The lower half of a small tracked robot's body carries its four gearmotors and keeps out water jets (IP65); 20,000 are needed a year. From a datum on the floor midway between the axles (x across, y to the tail), the shafts lie at y = ±26 and z = 28.8, the 12 × 10 mm gearbox faces at x = ±35.5, and each 3 mm shaft runs in a 3 × 6 × 4 bush and a 3 × 6 × 2 lip seal under about 4 N, with the wheel's hub starting at x = ±43 and its flange at ±28.1. The upper shell meets it at z = 33.7 on a 1.3 mm silicone cord and is screwed on at (±17.5, ±42.5), z = 52, and at (±35, ±14.6); a 20 mm speaker faces down at the centre, behind a 17 mm waterproof membrane that is stuck over its grille from inside and lets air through, two 4.4 mm charging studs pass the floor at (±4, 38.5), the power board screws on at (±17, ±10.5), and a bumper, with knocks of 48 N, at (±15, -49.5). Two clamps keep the motors in place between foam pads, and screw on at (-14, -35), (14, -17), (-14, 17) and (14, 35), z = 33.95. The camera's bracket screws on at (±8.5, -46), z = 30, and a strip 1.2 mm thick and 37 mm wide is glued into a rebate in the nose, below the joint.

The motors span 71 mm but the wheels' flanges leave 56, so the body stays 52 mm wide and four pods reach out to x = ±38.7 round the gearboxes. A round boss on each pod holds bush and seal. It is 9.2 mm across and ends 0.3 mm below the joint, so the gasket crosses no shaft.

PC-ABS is tough enough for knocks and moulds all this in one piece, with a slide on each side for the bores. The floor is 2.3 mm thick, and the sides thicken to a 3.2 mm rim under the gasket. The groove is 1.65 × 0.95 mm, which squeezes the cord 27 %.

Four pillars rise to the inner shell screws, each with an O-ring seat on top because its screw well is open to the outside. The other four screws sit in lugs on the pods, outside the seal. Ribs at x = ±14 and ±20 cradle the motors with 0.15 mm of play, so the bush alone sets the shaft's line. A small groove across the speaker's seat lets the body breathe.

The model, in CadQuery:

```python
"""Hull. Lower hull: gearbox pods, motor cradles, speaker seat with its vent, bosses and the gasket's groove"""

import math
import cadquery as cq

WHEELBASE = 52
AXLE_Y = WHEELBASE / 2
AXLE_Z = 28.8
SEAM_Z, BOTTOM_Z, ROOF_Z = 33.7, 20.5, 70.7
WALL = 2.3
FLOOR_Z = BOTTOM_Z + WALL
EDGE_X, BEVEL_X, HALF_W, FLANK_LEAN = 21, 26.3, 26.1, 3.9
EDGE = [(-60.1, 31.7, 8), (-47, ROOF_Z, 6.5), (20, ROOF_Z, 130), (51, 62, 7), (52.6, 31, 8), (44.5, BOTTOM_Z, 5), (-49, BOTTOM_Z, 5)]
BEVEL = [(-56.9, 32.6, 5), (-43.6, 64.7, 2.2), (22, 65.2, 130), (47.5, 60.2, 3), (49.6, 32, 5), (43, 23.8, 3), (-48.3, 23.8, 3)]
CROWN = [1.3, 0.6, 0.6, 1, 1, 0, 1.3]  # how far each side bulges in the middle
WINDOW_HALF_W = 18.6
WINDOW_T = 1.2
CHIN_BACK_Y = -55
PANE_GAP = 0.15
BOND_LINE = 0.08
TONGUE_Z, TONGUE_T = 17.2, 3
BUMPER_SCREWS = [(-15, -49.5), (15, -49.5)]
PILOT_D, CLEAR_D, BOSS_D, WELL_D, SPIGOT_D = 1.6, 2.3, 4.8, 4.4, 3.4
MOTOR_X = 35.5  # gearbox face
MOTOR_W = 12
MOTOR_H = 10
MOTOR_TOP, MOTOR_LOW = AXLE_Z + MOTOR_H / 2, AXLE_Z - MOTOR_H / 2
BUSH_X, BUSH_D, BUSH_L = MOTOR_X + 1, 6, 4
SEAL_X, SEAL_L = BUSH_X + BUSH_L, 2  # its lip faces the wheel, in silicone grease; it drags about 0.5 mN m
NOSE_X = SEAL_X + SEAL_L + 0.1  # where a pod's round boss ends
CRADLE_XS = (14, 20)
MOTOR_PLAY = 0.15
CLAMP_EAR = (14, 9)
CLAMP_Z = MOTOR_TOP + MOTOR_PLAY
MOTOR_PAD = (7, 6)
MOTOR_PAD_X = 15.5
RIM = 3.2
POD_HALF_W = MOTOR_W / 2 + 0.2 + RIM
POD_END_X = MOTOR_X + RIM
POD_SLOPE = 0.3
GROOVE_W = 1.65
GROOVE_DEPTH = 0.95
SEAL_X_LINE = HALF_W - RIM / 2
SEAL_NOSE = [(10, -57.2), (20.4, -56.2), (SEAL_X_LINE, -54.3)]
SEAL_TAIL = [(SEAL_X_LINE, 48.2), (20.4, 50.5), (10, 51.3)]
PILLARS, PILLAR_TOP, PILLAR_D = [(x, y) for x in (-17.5, 17.5) for y in (-42.5, 42.5)], 52, 7
PILLAR_SEAT_D, PILLAR_SEAT_DEPTH = 4.5, 0.75  # O-ring 2 x 1, squeezed 25 %
POD_SCREWS = [(x, y) for x in (-35, 35) for y in (-14.6, 14.6)]
POD_LUG_H = 7.6
CONTACTS = [(-4, 38.5), (4, 38.5)]
CONTACT_D = 4.4
SPEAKER_D = 20
SPEAKER_OPEN = 17.2
SPEAKER_Z = FLOOR_Z + 1
VENT_W, VENT_DEPTH = 1, 0.5  # a groove under the speaker's adhesive ring: the sealed body breathes through the speaker's membrane
POWER_T = 1.2
POWER_Z = 28.3
LEGS = [(x, y) for x in (-17, 17) for y in (-10.5, 10.5)]
BRACKET_Z = 30
BRACKET_SCREWS = [(-8.5, -46), (8.5, -46)]
UP = (0, 0, 1)
DOWN = (0, 0, -1)
SIDES = (-1, 1)


def tan(degrees):
    return math.tan(math.radians(degrees))


def flank_x(z):
    return HALF_W - abs(z - SEAM_Z) * tan(FLANK_LEAN)


def group(shapes):
    """A workplane that holds all these shapes."""
    return cq.Workplane("XY").newObject(shapes)


def pin(at, way, length, d, draft=0.6):
    """A round boss or core pin, d across at `at`, that narrows along `way` (it widens if the draft is negative)."""
    at, way = cq.Vector(at), cq.Vector(way)
    if draft:
        return cq.Solid.makeCone(d / 2, d / 2 - length * tan(draft), length, at, way)
    return cq.Solid.makeCylinder(d / 2, length, at, way)


def ruled(*outlines):
    """The solid between polygons of as many corners each."""
    return cq.Solid.makeLoft([cq.Wire.makePolygon(points, close=True) for points in outlines], True)


def block(xs, ys, zs, draft):
    """A rib or pocket with these sides at its root zs[0], that narrows toward zs[1]."""
    (x0, x1), (y0, y1) = sorted(xs), sorted(ys)

    def plan(z, less):
        return [(x0 + less, y0 + less, z), (x1 - less, y0 + less, z), (x1 - less, y1 - less, z), (x0 + less, y1 - less, z)]

    return ruled(plan(zs[0], 0), plan(zs[1], abs(zs[1] - zs[0]) * tan(draft)))


def pilot(at, way, depth):
    """Pilot hole of a 2 mm thread-forming screw, with its lead-in."""
    return pin(at, way, depth, PILOT_D, 0.5).fuse(pin(at, way, 0.25, PILOT_D + 0.4, 35))


def both_sides(shape):
    return [shape, shape.mirror("YZ")]


def side_outline(x, corners, depths):
    """The rounded side outline at x, each of its sides moved in by its depth."""
    lines = []
    for a, b, depth in zip(corners, corners[1:] + corners[:1], depths):
        inward = cq.Vector(b[1] - a[1], a[0] - b[0], 0).normalized()
        lines.append((inward.x, inward.y, inward.x * a[0] + inward.y * a[1] + depth, depth))
    points, radii = [], []
    for (a, b, c, d0), (e, f, g, d1), corner in zip(lines[-1:] + lines, lines, corners):
        points.append(cq.Vector(x, (c * f - g * b) / (a * f - e * b), (a * g - e * c) / (a * f - e * b)))
        radii.append(max(corner[2] - (d0 + d1) / 2, 0.8))
    outline = cq.Face.makeFromWires(cq.Wire.makePolygon(points[::-1], close=True))
    for point, radius in zip(points, radii):
        nearest = min(outline.Vertices(), key=lambda v: (v.Center() - point).Length)
        outline = outline.fillet2D(radius, [nearest])
    return outline.outerWire()


def skin(inset=0.0):
    """The closed body: crowned across, bevelled round both flanks, widest at the seam."""
    even = [inset] * len(EDGE)
    edge_x, bevel_x = EDGE_X - 0.4 * inset, BEVEL_X - 0.4 * inset
    edges = [side_outline(side * edge_x, EDGE, even) for side in SIDES]
    bevels = [side_outline(side * bevel_x, BEVEL, even) for side in SIDES]
    middle = side_outline(0, EDGE, [inset - crown for crown in CROWN])
    body = cq.Workplane(obj=cq.Solid.makeLoft([edges[0], middle, edges[1]]))
    for edge, bevel in zip(edges, bevels):
        body = body.union(cq.Solid.makeLoft([edge, bevel], True))
    flank = [(flank_x(z) - inset, z) for z in (10, SEAM_Z, 80)]
    flanks = cq.Workplane("XZ").polyline(flank + [(-x, z) for x, z in flank[::-1]]).close().extrude(70, both=True)
    return body.intersect(flanks)


def seal_line(pods=True):
    """The gasket's middle line."""
    round_pods = [(x, y + dy * (POD_HALF_W - RIM / 2)) for y in (-AXLE_Y, AXLE_Y) for x, dy in ((SEAL_X_LINE, -1), (MOTOR_X + RIM / 2, -1), (MOTOR_X + RIM / 2, 1), (SEAL_X_LINE, 1))]
    left = SEAL_NOSE + (round_pods if pods else []) + SEAL_TAIL
    points = left + [(-x, y) for x, y in left[::-1]]
    line = cq.Face.makeFromWires(cq.Wire.makePolygon([cq.Vector(x, y, 0) for x, y in points], close=True))
    return line.fillet2D(1.3 if pods else 3, line.Vertices()).outerWire()


def seal_groove():
    line = seal_line()
    outer, inner = line.offset2D(GROOVE_W / 2)[0], line.offset2D(-GROOVE_W / 2)[0]
    band = cq.Solid.extrudeLinear(outer, [inner], cq.Vector(0, 0, GROOVE_DEPTH + 1))
    return band.translate(cq.Vector(0, 0, SEAM_Z - GROOVE_DEPTH))


def room():
    """The inside of the hull; toward the seam the wall grows into the sealing rim."""
    depth = 45
    mouth = seal_line(False).offset2D(-RIM / 2)[0]
    foot = mouth.offset2D(-depth * tan(0.6))[0]
    inside = cq.Solid.makeLoft([mouth.translate(cq.Vector(0, 0, SEAM_Z + 1)), foot.translate(cq.Vector(0, 0, SEAM_Z + 1 - depth))], True)
    return cq.Workplane(obj=inside).intersect(skin(WALL))


def pods(z):
    """The four gearbox pods, from the seam down or up to z."""
    lean, root, front, back = abs(z - SEAM_Z) * tan(FLANK_LEAN), EDGE_X - 3, AXLE_Y - POD_HALF_W, AXLE_Y + POD_HALF_W

    def plan(z, less):
        return [(root, front - 0.3 + less, z), (POD_END_X - less / 4, front + less, z), (POD_END_X - less / 4, back - less, z), (root, back + 0.3 - less, z)]

    rear = ruled(plan(SEAM_Z, 0), [(x, y, z + math.copysign(POD_SLOPE, z - SEAM_Z) * (x == root)) for x, y, _ in plan(z, lean)])
    return both_sides(rear) + both_sides(rear.mirror("XZ"))


def pane_outline(zs, back_y, gap=0.0):
    """Bounds a pane or its rebate; the sides open away from the seam, as draft."""
    heights = sorted({*zs, SEAM_Z} if zs[0] < SEAM_Z < zs[1] else zs)
    side = [(WINDOW_HALF_W + gap + abs(z - SEAM_Z) * tan(0.6), z) for z in heights]
    section = side + [(-x, z) for x, z in side[::-1]]
    return cq.Workplane("XZ", origin=(0, back_y + gap, 0)).polyline(section).close().extrude(30)


def shaft_bore(y):
    """Clearance for the gearbox's boss, the bush's seat and the seal's, in a left pod; a shoulder stops the bush, and the bush the seal."""
    out = (1, 0, 0)
    steps = [(MOTOR_X - 0.3, BUSH_X, 4.5), (BUSH_X, SEAL_X, BUSH_D - 0.06), (SEAL_X, NOSE_X + 1, BUSH_D)]
    bore = [pin((x0, y, AXLE_Z), out, x1 - x0, d, 0) for x0, x1, d in steps]
    return bore[0].fuse(*bore[1:], pin((NOSE_X - 0.5, y, AXLE_Z), out, 0.7, BUSH_D - 0.1, -30))


def clamp_screws():
    return [(side * CLAMP_EAR[0], y + side * CLAMP_EAR[1]) for y in (-AXLE_Y, AXLE_Y) for side in SIDES]


root, axles, cradle = BOTTOM_Z + 1, (-AXLE_Y, AXLE_Y), MOTOR_W / 2 + MOTOR_PLAY
sill, pad = MOTOR_LOW - MOTOR_PLAY, MOTOR_PAD[1] / 2 + 0.3
spigots = [(at, CLAMP_Z, 0.6) for at in clamp_screws()] + [(at, POWER_Z, POWER_T + 0.6) for at in LEGS] + [(at, BRACKET_Z, 0) for at in BRACKET_SCREWS]

fittings = (
    cq.Workplane("XY")
    .union(group([block((side * x - 0.8, side * x + 0.8), (y - 8, y + 8), (root, AXLE_Z + 2.5), 0.6) for y in axles for x in CRADLE_XS for side in SIDES]))
    .cut(group([block((-25, 25), (y - cradle, y + cradle), (sill, SEAM_Z), -0.6) for y in axles]))
    .cut(group([block((-MOTOR_PAD_X, MOTOR_PAD_X), (y - pad, y + pad), (root - 1, SEAM_Z), -0.6) for y in axles]))
    .union(group([pin((x, y, root), UP, 6.5, BOSS_D) for x, y in BUMPER_SCREWS] + [pin((0, 0, root), UP, SPEAKER_Z + 1.2 - root, SPEAKER_D + 2.8)]))
    .cut(group([pin((0, 0, SPEAKER_Z), UP, 2, SPEAKER_D + 0.2, -3), pin((0, 0, FLOOR_Z - 0.5), UP, 2, SPEAKER_OPEN, -1)]))
    .cut(block((-SPEAKER_D, 0), (-VENT_W / 2, VENT_W / 2), (SPEAKER_Z - VENT_DEPTH, SPEAKER_Z + 2), -1))
)

hull = (
    skin()
    .intersect(cq.Workplane("XY", origin=(0, 0, SEAM_Z)).rect(200, 200).extrude(-50))
    .union(group(pods(sill - WALL) + [pin((x, y, TONGUE_Z + TONGUE_T), UP, 3.4, BOSS_D, -1) for x, y in BUMPER_SCREWS]))
    .union(group([boss for y in axles for boss in both_sides(pin((POD_END_X - 1, y, AXLE_Z), (1, 0, 0), NOSE_X - POD_END_X + 1, BUSH_D + 3.2, 1))]))
    .union(group([lug for x, y in POD_SCREWS for lug in (pin((x, y, SEAM_Z), DOWN, POD_LUG_H, BOSS_D), block((x - 1.2, x + 1.2), (y, y + math.copysign(3, y)), (SEAM_Z, SEAM_Z - POD_LUG_H + 0.5), 0.6))]))
    .cut(room().cut(fittings))
    .cut(group([pocket for y in axles for pocket in both_sides(block((CRADLE_XS[1] + 1.2, MOTOR_X), (y - cradle, y + cradle), (sill, SEAM_Z + 1), -0.6))]))
    .cut(group([bore for y in axles for bore in both_sides(shaft_bore(y))] + [seal_groove()]))
    .cut(pane_outline((BOTTOM_Z, SEAM_Z + 1), CHIN_BACK_Y, PANE_GAP).cut(skin(WINDOW_T + BOND_LINE)))
)

# bosses, with spigots that locate what is screwed to it, and four pillars for the shell
bosses = [pin((*at, top), DOWN, top - root, BOSS_D, -0.6) for at, top, _ in spigots]
bosses += [pin((*at, top), UP, high, SPIGOT_D, 1) for at, top, high in spigots if high]
bosses += [pin((x, y, PILLAR_TOP + 1), DOWN, PILLAR_TOP + 1 - FLOOR_Z + 0.3, PILLAR_D, -0.8) for x, y in PILLARS]
hull = hull.union(group(bosses))

holes = [pilot((*at, top + high), DOWN, top + high - FLOOR_Z) for at, top, high in spigots]
holes += [pilot((x, y, TONGUE_Z + TONGUE_T), UP, 6.2) for x, y in BUMPER_SCREWS] + [pilot((x, y, SEAM_Z), DOWN, 6.2) for x, y in POD_SCREWS]
for x, y in PILLARS:  # screw well, clearance, seat of an O-ring 2 x 1, socket of the shell's boss
    holes.append(
        pin((x, y, PILLAR_TOP - 2.5), DOWN, 32, WELL_D, -0.6).fuse(
            pin((x, y, PILLAR_TOP - 3), UP, 5, CLEAR_D, 0),
            pin((x, y, PILLAR_TOP - PILLAR_SEAT_DEPTH), UP, 1, PILLAR_SEAT_D, 0),
            pin((x, y, PILLAR_TOP), UP, 2, BOSS_D + 0.15, -5),
        )
    )
holes += [pin((x, y, BOTTOM_Z - 1), UP, WALL + 2, CONTACT_D + 0.15, 0) for x, y in CONTACTS]
hull = hull.cut(group(holes))

for y in (-6, -3, 0, 3, 6):  # speaker grille
    length = 2 * math.sqrt((SPEAKER_OPEN / 2 - 1.7) ** 2 - y * y)
    hull = hull.cut(cq.Workplane("XY", origin=(0, y, BOTTOM_Z - 1)).slot2D(length, 1.5).extrude(WALL + 1.5))

result = hull
```
